Each end of a picker's beam needs a seat on the machine's frame. The frame offers a 50 mm square cross tube whose inner side is 1,097 mm from the machine's middle; the end panel is at 1,147 mm. The beam is 80 mm deep and ends at 1,130 mm. It is held from below by four M6 screws, at 1,045 and 1,075 mm from the machine's middle and 22 mm either side of the beam's own, with thin shims under it for levelling. A hard stop of the lift presses down with 3.2 kN, 90 mm to one side of the beam's middle, and a carriage striking its buffer pushes 4.1 kN along the beam. The yearly need is 160.

The screws lie inboard of the cross tube so that a key can reach them from below, which makes this seat a short cantilever. I cut it from S235 plate, 110 x 80 mm: 43 mm lies on the tube for welding and 67 mm reaches inward under the screws.

With 3.2 kN at the screws' middle, 37 mm from the tube's edge, a 12 mm plate sees 3,200 x 37/1,920 = 62 MPa. The 90 mm lever also twists it, with 3,200 x 90/(0.3 x 80 x 12²) = 83 MPa of shear; together that is about 157 MPa, under the 235 of S235. The width equals the beam's depth, so the shims are supported along both edges. The four holes are 7 mm for M6, which leaves half a millimetre each way to line up the beam. They are drilled after welding. The corners are rounded to 6 mm.

The model, in OpenSCAD:

```openscad
// Beam pad. The origin is the middle of its underside, 1,085 mm from the machine's middle and under the beam's own; x points outward, z up.

$fn = 96;

PAD = [110, 80, 12];
PAD_X = 1085;
PAD_SCREWS_X = [1045, 1075];
PAD_SCREW_PITCH = 44;
PAD_HOLE = 7;
PAD_RADIUS = 6;
eps = 0.01;

module oblong(w, h, radius) {
    offset(r = radius)
        square([w - 2 * radius, h - 2 * radius], center = true);
}

module holes(points, d, depth) {
    for (p = points)
        translate([p[0], p[1], -eps])
            cylinder(d = d, h = depth + 2 * eps);
}

module pad() {
    difference() {
        linear_extrude(PAD[2])
            oblong(PAD[0], PAD[1], PAD_RADIUS);
        holes([for (x = PAD_SCREWS_X, s = [-1, 1]) [x - PAD_X, s * PAD_SCREW_PITCH / 2]], PAD_HOLE, PAD[2]);
    }
}

pad();
```
